Halfway along a robot arm, a rolling drive turns the forearm by 135° each way, and a cover is needed for the half that turns. It hangs from the underside of an 80 mm flange, 5 mm thick, which has two 3.2 mm holes 27 mm either side of the axis and stands on a neck 31 mm across. Measured down from that underside, a fixed cover of 82 mm diameter ends at 63 mm, and the drive's body inside is 62.6 mm across up to 46 mm. Four 4 mm hoses on each of the two flanks, at right angles to the holes, wind round the body at 36 mm radius, then move out from 29 mm down and pass the flange at 42.4 mm radius. The cover must not rub on them, and shows its shape through a thin fabric sleeve. Ten a year are needed.

The hoses set the outline. At the lower end a radius of 41 mm carries on the fixed cover's line, and with a 1.5 mm wall leaves 39.5 mm inside for hoses that reach out to 38 mm. Toward the flange the shell widens to 46.3 mm, so the hoses, which reach 44.4 mm there, pass between flange and wall. A smooth curve joins the two, as any step would show through the sleeve. A gap of 1 mm parts it from the fixed cover.

Inside, two webs 30 mm wide and 2 mm thick reach in under the flange on the sides without hoses, and leave both flanks open. Each has a boss 9 mm deep with a 2.3 mm hole for a 2.9 mm tapping screw.

For ten a year I have it laser-sintered in PA12. That needs no mould, and makes the waist and inner webs in one piece.

The part in build123d (millimetres):

```python
"""Turning shell. z counts up from the drive's foot; the underside of the flange lies at z = 145 (SHELL_SEAT)."""

from build123d import *

ARM_D, MODULE = 80, 150
FLANGE_T = 5
SHELL_SCREW_X = 27
SHELL_T, SHELL_SEAT = 1.5, MODULE - FLANGE_T
TURNING_SHELL = [(41, 83), (41, 100), (43, 118), (46.3, 136), (46.3, 149)]
UP = (Align.CENTER, Align.CENTER, Align.MIN)
SIDES = (1, -1)


def rod(d, z0, z1, at=((0, 0),), mode=Mode.ADD):
    """Upright cylinders from z0 to z1, added to or cut from the piece that is being built."""
    with Locations(*[(x, y, z0) for x, y in at]):
        Cylinder(d / 2, z1 - z0, align=UP, mode=mode)


def smooth_shell(rows):
    """Revolves a wall whose outside flows through the rows."""
    inner = [(r - SHELL_T, z) for r, z in rows]
    with BuildSketch(Plane.XZ) as section:
        with BuildLine():
            Spline(*rows)
            Spline(*inner)
            Line(rows[0], inner[0])
            Line(rows[-1], inner[-1])
        make_face()
    revolve(section.sketch, axis=Axis.Z)


def shell_bosses():
    """The two bosses by which a turning shell hangs under its flange."""
    bosses = [(s * SHELL_SCREW_X, 0) for s in SIDES]
    rod(7.5, SHELL_SEAT - 9, SHELL_SEAT, bosses)
    rod(2.3, SHELL_SEAT - 9, SHELL_SEAT, bosses, Mode.SUBTRACT)


with BuildPart() as shell:
    smooth_shell(TURNING_SHELL)
    with BuildSketch(Plane.XY.offset(SHELL_SEAT - 2)):
        Circle(TURNING_SHELL[-1][0] - SHELL_T / 2)
        Rectangle(2 * ARM_D, 30, mode=Mode.INTERSECT)
        Circle(20, mode=Mode.SUBTRACT)
    extrude(amount=2)
    shell_bosses()

result = shell.part
```
